A screen plate has to turn on the back of a monitor arm's yoke, with a drag that never needs setting. This piece is the pivot and holds the stack together for good.

Stack, from the screen's side:
1. disc spring, 34 mm outside, 12.3 mm hole, to be held at a height of 1.75 mm, where it presses with 1.5 kN (1.8 kN with paint in the stack);
2. screen plate, 2.28 mm thick, 12.4 mm hole;
3. plastic washer, 31.5 mm outside, 1.5 mm thick, 12.4 mm hole;
4. yoke, steel, 3.04 mm thick, 8.4 mm hole.

Room: 9 mm beyond the spring toward the screen, and 6 mm inside the yoke, where a barrel turns. The plate turns; the pivot stays with the yoke. Overload: 120 N, 40 mm in front of the yoke. Indoor use, 40,000 a year.

The drag depends on the spring's height, so a shoulder fixes it rather than the fitter. The shoulder is 1.75 + 2.28 + 1.5 = 5.53 mm long and seats on the yoke. Once it seats, the spring can't be squeezed further unless the shoulder itself gives. A straight press would risk that, as the end it flattens is as wide as the shoulder and of the same soft steel, so the tail is set by orbital forming, which takes far less force. At 12 mm across, the shoulder leaves the plate 0.4 mm to turn freely.

The head, 20 mm across and 3 mm thick, covers the spring's hole and stays well short of the screen. The 8.4 mm tail fills the yoke's hole and is spread behind it to 12 mm across and 2.5 mm thick, which leaves over 3 mm to the barrel. At 1.8 kN the tail sees 1,800 / 55 = 33 MPa; the overload's 4.8 N m can't lift the plate off its washer.

Soft C10C steel suits both steps, cold heading the blank and setting the tail at assembly. Zinc plating protects it. The outer edges are rounded to 1 mm.

The model, in FreeCAD:

```python
"""Rivet. Shoulder rivet as set; z = 0 is under its head"""

import FreeCAD as App
import Part
from FreeCAD import Vector

RIVET_SPRING_H = 1.75
FORK_T = 3.04
PLATE_T = 2.28
RIVET_HEAD = 20
RIVET_HEAD_T = 3
RIVET_SHOULDER = 12
RIVET_TAIL = 8.4
RIVET_SET = 12
RIVET_SET_T = 2.5
SWIVEL_T = 1.5
RIVET_STEP = RIVET_SPRING_H + PLATE_T + SWIVEL_T

head = Part.makeCylinder(RIVET_HEAD / 2, RIVET_HEAD_T, Vector(0, 0, -RIVET_HEAD_T))
shoulder = Part.makeCylinder(RIVET_SHOULDER / 2, RIVET_STEP)
tail = Part.makeCylinder(RIVET_TAIL / 2, FORK_T, Vector(0, 0, RIVET_STEP))
set_head = Part.makeCylinder(RIVET_SET / 2, RIVET_SET_T, Vector(0, 0, RIVET_STEP + FORK_T))
rivet = head.multiFuse([shoulder, tail, set_head])

ends = (-RIVET_HEAD_T, RIVET_STEP + FORK_T + RIVET_SET_T)
rims = [e for e in rivet.Edges if any(abs(e.CenterOfMass.z - z) < 1e-4 for z in ends)]
rivet = rivet.makeFillet(1, rims)

result = rivet
Part.show(result)
```
